This part joins a drive wheel to its gearbox on a warehouse robot. Measure everything outward from the gearbox's output face.

The gearbox offers a centring boss, 36 mm in diameter and 5 mm high, and six M8 threads, 11 mm deep, on a 56 mm circle. The wheel rim has a 116 mm bore through a web that lies from 16 to 34 mm out. The web has six 9 mm holes on a 140 mm circle, and behind it is a recess of 85 mm radius. A flat dust cap closes the outer end at 34 mm, held by three M4 screws on a 76 mm circle.

The wheel bears 1,475 N standing, centred 11 mm out, and passes 80 N m at peak. The rim must come off while this part stays on. 2,000 a year.

Everything that must run true is round, so I turn the hub from 6061-T6 and mill the holes afterwards.

A 36 mm bore centres it on the gearbox, with a 1 mm lead-in. A spigot 0.08 mm under 116 mm centres the rim. Inboard of the spigot is a flange of 80 mm radius, which fits the 85 mm recess. The flange is 16 mm thick, giving the M8 wheel screws two diameters of thread in aluminium.

The gearbox screws sit in 14 mm counterbores over a 12 mm web. An M8 × 20 then reaches 8 mm into the 11 mm threads, and its head lies well below the cap. At peak torque each of the six carries 80 / 0.028 / 6 = 476 N across its axis, which clamping friction can hold.

The cap's M4 threads lie between the counterbores, 11 mm deep. Powder coat finishes the part. At about 0.08 mm a face it would add 0.16 mm to the spigot, which has only 0.08 mm to spare, so I mask the spigot, the 36 mm bore, all threads, the counterbores and the faces that clamp against gearbox and rim.

The model, in CadQuery:

```python
"""Wheel hub."""

import math
import cadquery as cq

CLEAR = {3: 3.4, 4: 4.5, 5: 5.5, 6: 6.6, 8: 9, 10: 11}  # ISO 273 clearance holes
PITCH = {3: 0.5, 4: 0.7, 5: 0.8, 6: 1, 8: 1.25, 10: 1.5}
COUNTERBORE = (14, 9)  # for ISO 4762 M8


def polar(radius, angle):
    return radius * math.cos(math.radians(angle)), radius * math.sin(math.radians(angle))


def circle_of(radius, count, start=0):
    return [polar(radius, start + 360 * k / count) for k in range(count)]


WHEEL_SCREWS = circle_of(70, 6)
CAP_SCREWS = circle_of(38, 3)
HUB_R = 80
HUB_FLANGE = 16
HUB_SPIGOT_R = 58
HUB_H = 34
HUB_SCREWS = circle_of(28, 6, 30)
HUB_WEB, CAP_THREAD = 12, 11


def tapped(body, points, size, depth):
    """Blind threads, with the tap drill three pitches deeper."""
    drill = round(size - PITCH[size] + 0.01, 1)
    return (
        body.pushPoints(points).hole(size, depth)
        .pushPoints(points).hole(drill, depth + 3 * PITCH[size])
    )


HUB_PILOT = (36, 5)
HUB_PROFILE = [(HUB_SPIGOT_R - 1.04, HUB_H), (HUB_SPIGOT_R - 0.04, HUB_H - 1), (HUB_SPIGOT_R - 0.04, HUB_FLANGE), (HUB_R - 1, HUB_FLANGE), (HUB_R, HUB_FLANGE - 1)]

pilot_r = HUB_PILOT[0] / 2

part = (
    cq.Workplane("XZ")
    .polyline([(pilot_r, HUB_H), *HUB_PROFILE, (HUB_R, 0), (pilot_r + 1, 0), (pilot_r, 1)])
    .close()
    .revolve(360, (0, 0, 0), (0, 1, 0))
    .faces(">Z")
    .workplane(origin=(0, 0, HUB_H))
    .pushPoints(HUB_SCREWS)
    .cboreHole(CLEAR[8], COUNTERBORE[0], HUB_H - HUB_WEB)
    .pushPoints(WHEEL_SCREWS)
    .hole(8)
)

result = tapped(part, CAP_SCREWS, 4, CAP_THREAD)
```
